A mop robot is lifted out of its basin by a handle that folds flush into its top. Take the robot's centre and the floor as datum. The pivot axis is level, at y = 4 and 61.5 mm high, with 5.3 mm bearings on both sides from 47.5 to 53.7 mm off centre. A rim 1.8 mm thick, at the outer end of each bearing, holds the pivot down from above.

Folded, it lies round the rear half in a channel from 53.8 to 69 mm radius with its floor at 57 mm; a 23 mm finger notch opens behind it. Swung forward, it comes to rest on an edge 8.6 mm ahead of the axis and 2.9 mm above it. The wet robot weighs 9 N, and a hand may push on at the far edge with 39 N once it has stopped. Hands are wet. We make 100,000 a year.

The push against the stop, not the lifting, sizes this part. The far edge is 64 mm from the axis and the stop only 8 mm, so 39 N become 39 × 64/8.15 = 306 N at the stop, shared by two legs.

The handle is half a ring from 55 to 68 mm radius and 8 mm deep, hollow from below with 3 mm walls. Each leg bends with 39/2 × 56 = 1,090 N mm at the stop. That gives about 14 MPa, against some 40 MPa for ABS. The 5 mm pegs each take 134 N. The rim that holds them is only about 2 mm from their root, so they see 134 × 2.1/12.3 = 23 MPa. Both are to be proved on samples.

Slanting ribs inside stiffen the ring against twisting. At the finger notch a recess lets a nail in under the edge, and an extra rib makes up for it. It is injection moulded in ABS, parted through the pegs, so no slides are needed.

The model, in FreeCAD:

```python
"""Handle."""

import math

import FreeCAD as App
import Part
from FreeCAD import Vector


def polar(r, angle):
    return r * math.cos(math.radians(angle)), r * math.sin(math.radians(angle))


def bearing_to(a, b):
    return math.degrees(math.atan2(b[1] - a[1], b[0] - a[0]))


DRAFT = 0.75
SLOPE = math.tan(math.radians(DRAFT))
BODY_R = 95
RING_R0 = 55
RING_R1 = 68
HANDLE_Y = 4
HANDLE_Z = 61.5
HANDLE_T = 8
HANDLE_WALL = 3
PEG_D = 5
PEG_X = 47.5
FINGER_W = 23
ORIGIN = Vector(0, 0, 0)
X_AXIS = Vector(1, 0, 0)
Z_AXIS = Vector(0, 0, 1)


def outline(points):
    """A closed face through the (radius, height) points; a third number rounds that corner."""
    corners = [Vector(p[0], 0, p[1]) for p in points]
    bends = []
    for i, p in enumerate(points):
        corner = corners[i]
        if len(p) == 3:
            radius = p[2]
            back = (corners[i - 1] - corner).normalize()
            ahead = (corners[(i + 1) % len(corners)] - corner).normalize()
            half = back.getAngle(ahead) / 2
            reach = radius / math.tan(half)
            middle = corner + (back + ahead).normalize() * (radius / math.sin(half) - radius)
            bends.append((corner + back * reach, middle, corner + ahead * reach))
        else:
            bends.append((corner,))
    edges = []
    for i, bend in enumerate(bends):
        edges.append(Part.LineSegment(bends[i - 1][-1], bend[0]).toShape())
        if len(bend) == 3:
            edges.append(Part.Arc(*bend).toShape())
    return Part.Face(Part.Wire(edges))


def turned(section, start=0, arc=360):
    """Revolves a section of (radius, height) points about z."""
    return outline(section).revolve(ORIGIN, Z_AXIS, arc).rotated(ORIGIN, Z_AXIS, start)


def drafted(x0, x1, y0, y1, root, tip, draft=DRAFT):
    """A block from its root to its tip, narrowing by the draft."""
    height, half = abs(tip - root), (y1 - y0) / 2
    inset = height * math.tan(math.radians(draft))
    block = Part.makeWedge(x0, 0, -half, -half + inset, x0 + inset,
                           x1, height, half, half - inset, x1 - inset)
    block.Placement = App.Placement(Vector(0, (y0 + y1) / 2, root),
                                    App.Rotation(X_AXIS, 90 if tip > root else -90))
    return block


def rib(a, b, root, tip, thick):
    """A drafted rib from a to b, thick at its free edge."""
    half = thick / 2 + abs(tip - root) * SLOPE
    length = math.hypot(b[0] - a[0], b[1] - a[1])
    block = drafted(0, length, -half, half, root, tip)
    return block.rotated(ORIGIN, Z_AXIS, bearing_to(a, b)).translated(Vector(a[0], a[1], 0))


def rod(a, b, d):
    """A cylinder from point a to point b."""
    return Part.makeCylinder(d / 2, (b - a).Length, a, b - a)


def ring_channel(foot, top, start, arc, parting):
    """The handle's section: an upturned channel, widest at its parting."""
    rise, fall = (top - parting) * SLOPE, (parting - foot) * SLOPE
    return turned([(RING_R0, parting), (RING_R0 + rise, top, 0.8), (RING_R1 - rise, top, 0.8),
                   (RING_R1, parting), (RING_R1 - fall, foot), (RING_R0 + fall, foot)], start, arc)


def ring_hollow(foot, top, end_y, wall):
    """The room inside that channel, from end_y on."""
    room = turned([(RING_R0 + wall, foot - 1), (RING_R0 + wall + 0.15, top - wall, 0.6),
                   (RING_R1 - wall - 0.15, top - wall, 0.6), (RING_R1 - wall, foot - 1)])
    return room.common(drafted(-BODY_R, BODY_R, end_y, BODY_R, foot - 2, top))


foot, top, end = HANDLE_Z - HANDLE_T / 2, HANDLE_Z + HANDLE_T / 2, HANDLE_T / 2 + 0.05
handle = ring_channel(foot, top, -10, 200, HANDLE_Z)

# rounded ends
upper = Vector(-BODY_R, HANDLE_Y, HANDLE_Z + end)
lower = Vector(-BODY_R, HANDLE_Y, HANDLE_Z - end)
nose = Part.Arc(upper, Vector(-BODY_R, HANDLE_Y - end, HANDLE_Z), lower).toShape()
sides = Part.makePolygon([lower, lower + Vector(0, BODY_R, 0), upper + Vector(0, BODY_R, 0), upper])
slot = Part.Face(Part.Wire([nose] + sides.Edges)).extrude(Vector(2 * BODY_R, 0, 0))
handle = handle.common(slot)
handle = handle.cut(ring_hollow(foot, top, HANDLE_Y - 0.4, HANDLE_WALL))

# slanting ribs against twisting, a nail's recess at the finger notch, and the pegs
zigzag = [polar(RING_R1 - 2 if k % 2 else RING_R0 + 2, 10 * k) for k in range(1, 18)]
ribs = [rib(a, b, top - 1, foot, 2.2) for a, b in zip(zigzag, zigzag[1:]) if abs(a[0] + b[0]) > FINGER_W]
ribs.append(rib((-FINGER_W / 2 - 3, RING_R1 - 3.4), (FINGER_W / 2 + 3, RING_R1 - 3.4), top - 1, foot, 2))  # makes up for the recess
handle = handle.multiFuse(ribs).removeSplitter()
handle = handle.cut(drafted(1.5 - FINGER_W / 2, FINGER_W / 2 - 1.5, RING_R1 - 1.9, RING_R1 + 2, foot - 1, foot + 2.5, 10))
pegs = [rod(Vector(side * PEG_X, HANDLE_Y, HANDLE_Z), Vector(side * (RING_R0 + 1), HANDLE_Y, HANDLE_Z), PEG_D)
        for side in (1, -1)]
handle = handle.multiFuse(pegs).removeSplitter()
ends = [e for e in handle.Edges
        if isinstance(e.Curve, Part.Circle) and abs(abs(e.Curve.Center.x) - PEG_X) < 0.01]
handle = handle.makeChamfer(0.4, ends)

result = handle
Part.show(result)
```
